One gear links a model car's steering motor to both front wheels. From its own upright axis, the motor's 8-tooth pinion stands 24 mm to the rear, and a 24-tooth kingpin gear stands 32 mm to each side; all have module 1, a 25 degree pressure angle, teeth 0.85 mm above the pitch circle and at least a 3.8 mm face. It sits on a cross-shaped axle, 4.7 mm across with 1.84 mm arms, in 8.2 mm of height between two beams, and swings 24 degrees each way. The pinion pushes with 21 N at most. Since pupils will reuse the gear in other builds, it should also take the set's pins, which have 4.8 mm shanks, 5.9 mm collars and, 6.3 mm beyond the collar, 5.6 mm lips that snap out behind the hole, at 8 mm spacing, in as many places as fit. It works dry and indoors. Annual quantity: 50,000.

The centre distances settle the teeth: 24 mm to an 8-tooth pinion and 32 mm to 24-tooth gears both call for 40. The face is 3.8 mm, the least that its mates have, and 21 N on it is a light load for acetal, which also runs dry.

At 41.7 mm across, a solid disc would be heavy and would warp in the mould. A 1.6 mm web therefore carries the rim and the hub. The web has room for twelve pin holes on an 8 mm grid, shifted half a step so that the axle stands in the middle of four. Each is 4.9 mm wide in a boss of 7.4 mm, and the outermost bosses end inside the rim.

The hub is 7.8 mm long, to fill the 8.2 mm between the beams with 0.4 mm of end play. The bosses stand back 0.4 mm at each face, so only the small hub rubs. The cross hole is 0.02 mm tight over 3.8 mm. The gear is injection moulded and gated in a dimple on the hub.

The model, in build123d:

```python
"""Gear 40."""

import math
from functools import cache
from build123d import *

PITCH = 8.0
BEAM_W, BEAM_T = 7.4, 7.8  # across the holes, and along them
HOLE_D, CBORE_D, CBORE_H = 4.9, 6.1, 0.8
AXLE_D = 4.7
AXLE_ARM = 1.84
CROSS_D, CROSS_ARM, CROSS_LAND = AXLE_D - 0.02, AXLE_ARM, 3.8  # a short land grips the axle's four tips, and some 20 N slide it
DRAFT = 0.6  # degrees, on the pin holes and the mouths of the cross hole
SLOPE = math.tan(math.radians(DRAFT))
PRESSURE_ANGLE, ADDENDUM, DEDENDUM, BACKLASH = 25, 0.85, 1.15, 0.16  # the last three in modules
LEAST_BACKLASH = 0.08
GEAR_FACE, GEAR_WEB, GEAR_RIM = 3.8, 1.6, 1.3
GEAR_BOSS_BACK = 0.4  # the bosses of the pin holes stand back, so that only the hub rubs
HUB_GATE, GATE_DIMPLE_D, GATE_DIMPLE_H = 2.0, 1.5, 0.5  # a gear is gated on its hub, so far from its axis


def polar(r, angle, about=(0, 0)):
    return about[0] + r * math.cos(math.radians(angle)), about[1] + r * math.sin(math.radians(angle))


def cross(across=CROSS_D, arm=CROSS_ARM):
    """Section of the kit's cross axle or cross hole."""
    with BuildSketch() as section:
        Rectangle(across + 1, arm)
        Rectangle(arm, across + 1)
        Circle(across / 2, mode=Mode.INTERSECT)
    return section.sketch


def turned(*points):
    """A solid of revolution about z, from its half section (r, z)."""
    with BuildPart() as solid:
        with BuildSketch(Plane.XZ):
            Polygon(*points, align=None)
        revolve(axis=Axis.Z)
    return solid.part


@cache
def pin_hole():
    """The kit's pin hole along z, with a counterbore at each face."""
    floor, face = BEAM_T / 2 - CBORE_H, PITCH / 2
    half = [(HOLE_D / 2 + floor * SLOPE, floor), (CBORE_D / 2, floor), (CBORE_D / 2 + (face - floor) * SLOPE, face), (0, face)]
    return turned(*[(r, -z) for r, z in half[::-1]], (HOLE_D / 2, 0), *half)


@cache
def cross_hole(length=PITCH, across=CROSS_D):
    """The kit's cross hole along z: a straight land in the middle, from which it widens toward both mouths."""
    with BuildPart() as hole:
        extrude(cross(across), amount=CROSS_LAND / 2)
        extrude(Plane.XY.offset(CROSS_LAND / 2) * cross(across), amount=(length - CROSS_LAND) / 2, taper=-DRAFT)
        mirror(about=Plane.XY)
    return hole.part


def tooth_ring(teeth, module=1.0, addendum=ADDENDUM):
    """Outline of an involute spur gear, with a tooth on +x."""
    alpha, r = math.radians(PRESSURE_ANGLE), module * teeth / 2
    base, tip, root = r * math.cos(alpha), r + module * addendum, r - module * (addendum + DEDENDUM - ADDENDUM)
    involute, backlash = lambda a: math.tan(a) - a, max(BACKLASH, LEAST_BACKLASH / module)
    half = lambda at: math.degrees((math.pi / 2 - backlash / 2) / teeth + involute(alpha) - involute(math.acos(min(1, base / at))))
    flank = (root, (max(root, base) + tip) / 2 if root > base else r, tip)
    with BuildSketch() as ring:
        with BuildLine():
            for k in range(teeth):
                at, step = 360 * k / teeth, 360 / teeth
                rise, fall = ([polar(f, at + side * half(f)) for f in flank] for side in (-1, 1))
                ThreePointArc(*rise)
                Line(rise[2], fall[2])
                ThreePointArc(*fall[::-1])
                Line(fall[0], polar(root, at + step - half(root)))
        make_face()
    return ring.sketch


def gate_dimple(face, out=HUB_GATE, d=GATE_DIMPLE_D):
    """Keeps the gate's stub under a face that rubs; on a hub it lies between two arms of the cross hole."""
    with BuildPart() as dimple:
        with Locations((*polar(out, 45), face)):
            Cylinder(d / 2, 2 * GATE_DIMPLE_H)
    return dimple.part


def kit_gear(teeth, pin_holes=(), cross_d=CROSS_D):
    """A module 1 spur gear: toothed rim, thin web, a hub as long as a beam is thick, and bosses round its pin holes."""
    with BuildPart() as part:
        extrude(tooth_ring(teeth), amount=GEAR_FACE / 2, both=True)
        with BuildSketch(Plane.XY.offset(GEAR_WEB / 2), Plane.XY.offset(-GEAR_FACE / 2)):
            Circle(teeth / 2 - DEDENDUM - GEAR_RIM)
        extrude(amount=(GEAR_FACE - GEAR_WEB) / 2, mode=Mode.SUBTRACT)
        Cylinder(BEAM_W / 2, BEAM_T)
        if pin_holes:
            with Locations(*pin_holes):
                Cylinder(BEAM_W / 2, BEAM_T - 2 * GEAR_BOSS_BACK)
                add(pin_hole(), mode=Mode.SUBTRACT)
        add([cross_hole(across=cross_d), gate_dimple(BEAM_T / 2)], mode=Mode.SUBTRACT)
    return part.part


near = [(x * PITCH / 2, y * PITCH / 2) for x in (-1, 1) for y in (-1, 1)]

result = kit_gear(40, near + [(3 * x, y) for x, y in near] + [(x, 3 * y) for x, y in near])
```
